- Holds stock down on a router table, pressed by a hand-turned star nut on an M6 bolt.
- The bolt stands in one of the table's M6 threads, on a 100 mm grid that widens to 130 mm across one seam. No point lies more than 82 mm from a thread, and the strap should reach it.
- The nut's hub is 12 mm across.
- Hand tightening gives about 800 N.
- It must spring back after every use, for years of lessons.
- Chips and dust; handled by learners.
- 2,000 a year.

The strap is an arch: two straight legs at 22°, joined by a bend of 10 mm inner radius, 25 wide and about 118 long. Only its ends touch, so it presses at the tips and flexes as the nut goes down.

A 7 mm slot runs across the bend and 28 mm into each leg. With the bolt at one end of the slot, the far tip reaches 84 mm, enough for the 82 mm asked.

The bolt must stand at an end of the slot, or in the middle, where the nut sits level on the bend. Part-way along a leg the nut bears on the 22° slope, and tan 22° = 0.40 is about twice the friction under it. Under a cutter's vibration the strap can then slide, slacken and let the stock go. The learners' instructions must therefore say: push the strap until the slot's end meets the bolt, or centre it, and only then tighten the nut.

The worst stress comes with the bolt in the middle. Each tip carries 400 N at 57.5 mm, and the slot leaves 18 x 4 mm of steel: 23,000 / (18 x 4² / 6) = 480 MPa in a straight strip. A bend this tight adds an eighth on its inner face, which makes about 540 MPa. Soft steel would stay bent. I therefore cut and bend 4 mm C45 while it is soft, then harden it to 43 HRC. Tumbling and powder coating follow, and the legs' outer corners are rounded 3 mm for the hand.

The part in build123d (millimetres):

```python
"""Clamp strap. An arch about the middle of its bend, hardened to spring back from a hand-tight star nut."""

from build123d import *

PLATE = 4
CORNER_ROUND = 3
STRAP_W, STRAP_LEG, STRAP_SLOPE, STRAP_R = 25, 58, 22, 10
STRAP_SLOT, STRAP_SLOT_L = 7, 28
NY = (0, -1, 0)


def strap_leg():
    """One leg in the flat, from the end of the bend."""
    with BuildSketch() as s:
        Rectangle(STRAP_LEG, STRAP_W, align=(Align.MIN, Align.CENTER))
        fillet(s.vertices().group_by(Axis.X)[-1], CORNER_ROUND)
        SlotOverall(2 * STRAP_SLOT_L, STRAP_SLOT, mode=Mode.SUBTRACT)
    return s.sketch


root = Plane(Rot(0, STRAP_SLOPE, 0) * Pos(0, 0, STRAP_R))
with BuildPart() as p:
    extrude(root * strap_leg(), PLATE, dir=root.z_dir)
    revolve(p.faces().filter_by(GeomType.PLANE).sort_by(Axis.X)[:2], Axis((0, 0, 0), NY), STRAP_SLOPE)
    mirror(about=Plane.YZ)

result = p.part
```
